On each side of a training drone's canopy runs a flat ledge of 0.7 mm plastic. A screw holds the canopy down there, and its small head would dent or tear so thin a skin. We want an orange strip that spreads the load and helps people find the aircraft in grass.

Datum: the screw's axis and the top of the ledge. The screw is a 1.6 × 6 tapping screw, head 3 mm across and 1.3 high. It bites into a post that starts 0.7 mm below the ledge and needs at least 4 mm of thread. The head shouldn't stand proud. A 1.7 mm hole lies 8 mm behind the screw.

The canopy wall rises 3 mm inboard, and a block starts 14.7 mm behind. The ledge's outer edge is 3.6 mm outboard as far as 4 mm ahead, then runs in to 0.1 mm at 15 mm ahead; a slight overhang there is harmless. Two per aircraft, 2,000 a year.

The strip has to clamp a thin skin and sink a screw head. I make it 27 mm long and 5.2 wide, symmetrical about its length, so that one mould serves both sides. Its front tapers with the ledge.

The head sits on a 1 mm floor in a strip 2.5 mm high, which leaves its top 0.2 mm below the surface. From there a 6 mm screw passes 1 mm of trim and 0.7 of canopy, and has 4.3 mm left for the post. But the last 1.3 mm of that is its point, so only 3 mm of full thread would hold, 1 mm less than the post needs. Only a strip with no floor would win that back, and then the head would press on the skin. So I ask the canopy's designer for a 1.6 × 8 screw with the same head, and the strip is drawn for it. That gives 5 mm of full thread, and its tip just reaches the end of the post's 6.3 mm pilot hole, which is open below.

One screw alone would let the strip turn, so a 1.6 mm peg drops into the hole behind it. The peg is 1 mm long, enough to pass the skin.

PC-ABS is moulded in colour, keeps a clean edge and is tough enough under a screw head. The sides have 3° of draft and a 0.3 mm chamfer. The front slopes down to 1.1 mm at the tip; a dimple and a scored line are decoration.

CAD program (OpenSCAD, mm):

```openscad
// Front trim.

$fn = 96;

SHUT_OFF = 3;  // draft of textured walls, and where steel shuts on steel
TRIM_H = 2.5;
TRIM_SEAT = 1;
FRONT_TRIM = [[2, 14], [2.6, 1], [2.6, -5], [2, -10], [0.7, -13]];
FRONT_TRIM_SLOPE = [-5, 1.1];
TRIM_SCORE = 8;
TRIM_PEG_Y = 8;
TRIM_PEG_D = 1.6;
TRIM_PEG_L = 1;
CANOPY_SCREW = [1.6, 8, 3, 1.3];  // screw: d, length, head, head height

CHAMFER = 0.3;
knee = FRONT_TRIM_SLOPE[0];
low = FRONT_TRIM_SLOPE[1];
tip = FRONT_TRIM[len(FRONT_TRIM) - 1][1];

eps = 0.01;
layer = 0.001;  // thickness of the slices that are hulled

function both_sides(half) = [
    each half,
    for (i = [len(half) - 1 : -1 : 0]) [-half[i][0], half[i][1]]
];

// A slice of the trim, its outline moved in by inset.
module slice(z, inset) {
    translate([0, 0, z])
        linear_extrude(layer)
            offset(delta = -inset)
                polygon(both_sides(FRONT_TRIM));
}

// The drafted body with its chamfered top edge.
module body() {
    shoulder = TRIM_H - CHAMFER * cos(SHUT_OFF);
    hull() {
        slice(0, 0);
        slice(shoulder, shoulder * tan(SHUT_OFF));
        slice(TRIM_H - layer, TRIM_H * tan(SHUT_OFF) + CHAMFER);
    }
}

// A round boss or core pin of diameter d at start, narrowing down to end.
module pin(at, d, start, end, lean = 0) {
    h = start - end;
    translate([at[0], at[1], end])
        cylinder(h = h, r1 = d / 2 - h * tan(lean), r2 = d / 2);
}

// A (y, z) profile, extruded along x about the middle.
module across(width) {
    rotate([90, 0, 90])
        linear_extrude(width, center = true)
            children();
}

// Everything above the slope from the knee down to the tip.
module slope() {
    rise = TRIM_H - low;
    run = knee - tip;
    across(8)
        polygon([
            [knee + run, TRIM_H + rise],
            [tip - run, low - rise],
            [tip - run, TRIM_H + rise]
        ]);
}

// The room for the screw and its head.
module screw_room() {
    shank = CANOPY_SCREW[0] / 2 + 0.15;
    head = CANOPY_SCREW[2] / 2;
    rotate_extrude()
        polygon([
            [0, -1],
            [shank, -1],
            [shank, TRIM_SEAT],
            [head + 0.1, TRIM_SEAT],
            [head + 0.15, TRIM_H],
            [head + 0.15, TRIM_H + eps],
            [0, TRIM_H + eps]
        ]);
}

// The groove across the top.
module score() {
    depth = 0.3;
    top = 0.3;
    bottom = top - depth * tan(25);
    across(8)
        translate([TRIM_SCORE, TRIM_H])
            polygon([
                [-bottom, -depth],
                [bottom, -depth],
                [top, 0],
                [top, eps],
                [-top, eps],
                [-top, 0]
            ]);
}

difference() {
    union() {
        difference() {
            body();
            slope();
        }
        // The peg under the trim
        pin([0, TRIM_PEG_Y], TRIM_PEG_D, 0.1, -TRIM_PEG_L, 3);
    }
    screw_room();
    pin([0, tip + 4], 1.6, TRIM_H, low, 5);
    score();
}
```
